- Bottom plate of a palletizing robot's wrist. The tool drive stands on it, and the load hangs from that drive.
- Datum: the wrist pivot's vertical plane and the middle of the wrist; sizes run forward.
- Gearbox: axis 240 mm forward, 120 mm pilot pointing down, 150 mm flange above, eight M6 screws on a 136 mm circle.
- Two side plates, 20 mm thick and 200 mm across outside, stand on the floor from 73 mm forward to at least 345 mm. Their feet have M8 threads at 98, 172, 246 and 320 mm, and 6 mm dowel holes at 83 and 335 mm.
- Also needed: threads for an air fitting (M12 × 1.5) and a signal socket (M16 × 1.5), and a slot for a 6 mm gauge key that sets the tool's zero.
- Hanging load: 1.8 kN at rest. Mass here costs payload.
- 60 a year.

The gearbox goes in from above: its pilot passes through a 120 mm bore and its flange rests on the floor. The load then presses the flange down, so its weight doesn't pull on the eight M6 screws.

The plate is 272 × 200 × 15 mm. On the centreline the bore and the key slot, 22 mm long, leave 130 mm of width. Taken as a beam of 180 mm span, it sees 1,800 × 180 / 4 = 81 N m, or 17 MPa. Aluminium is ample for that and weighs 1.7 kg where steel would weigh 5.

Eight 9 mm holes take screws from below into the side plates. At rest they carry about 230 N each on average. Four 6 mm dowels fix the sides' position, so the wrist goes back together square.

Air and signal threads sit 90 mm forward, behind the gearbox. The key slot is cut through on the centreline, between two of the gearbox screws. All of it is milled from flat plate.

CAD program (CadQuery, mm):

```python
"""Wrist floor. x = 0 is the wrist pivot's plane and forward is -X; z = 0 is the underside."""

from math import cos, radians, sin
import cadquery as cq

J4_AHEAD = 240
CLEAR = {3: 3.4, 4: 4.5, 5: 5.5, 6: 6.6, 8: 9, 10: 11, 12: 13.5, 16: 17.5, 20: 22, 24: 25}
LEAD_IN = 1
AIR_THREAD = (12, 1.5)
TOOL_THREAD = (16, 1.5)
ZERO_KEY = 6
ZERO_SLOT_RADII = (68, 84)
LEVEL_PLATE = 20
WRIST_WIDTH = 200
WRIST_FLOOR = 15
WRIST_FRONT = -345
WRIST_BACK = -73
WRIST_SCREWS = [-320, -246, -172, -98]
WRIST_DOWEL = 6
WRIST_DOWELS = [-335, -83]
J4_PILOT = 120
J4_CIRCLE = 136
AIR_OUTLET_AT = (-90, 64)
TOOL_SOCKET_AT = (-90, 32)


def polar(radius, angle, centre=(0, 0)):
    return centre[0] + radius * cos(radians(angle)), centre[1] + radius * sin(radians(angle))


def circle_of(d, count, start=0, centre=(0, 0)):
    """The places of a bolt circle."""
    return [polar(d / 2, start + 360 * k / count, centre) for k in range(count)]


J4_BOLTS = circle_of(J4_CIRCLE, 8, 22.5, (-J4_AHEAD, 0))
WRIST_FLOOR_BOLTS, WRIST_FLOOR_DOWELS = [[(x, s * (WRIST_WIDTH - LEVEL_PLATE) / 2) for x in row for s in (-1, 1)] for row in (WRIST_SCREWS, WRIST_DOWELS)]

floor = (
    cq.Workplane("XY", origin=(WRIST_FRONT, 0, 0))
    .box(WRIST_BACK - WRIST_FRONT, WRIST_WIDTH, WRIST_FLOOR, centered=(False, True, False))
    .faces(">Z")
    .workplane(origin=(0, 0, WRIST_FLOOR))
    .pushPoints([(-J4_AHEAD, 0)])
    .cskHole(J4_PILOT, J4_PILOT + 2 * LEAD_IN, 90)
    .pushPoints(J4_BOLTS)
    .hole(6)
    .pushPoints(WRIST_FLOOR_BOLTS)
    .hole(CLEAR[8])
    .pushPoints([AIR_OUTLET_AT])  # the gripper's air fitting screws in from below
    .hole(AIR_THREAD[0])
    .pushPoints([TOOL_SOCKET_AT])
    .hole(TOOL_THREAD[0])
    .pushPoints(WRIST_FLOOR_DOWELS)
    .cskHole(WRIST_DOWEL, WRIST_DOWEL + 2 * 0.5, 90)
    .pushPoints([(sum(ZERO_SLOT_RADII) / 2 - J4_AHEAD, 0)])
    .slot2D(ZERO_SLOT_RADII[1] - ZERO_SLOT_RADII[0] + ZERO_KEY, ZERO_KEY)
    .cutThruAll()
)

result = floor
```
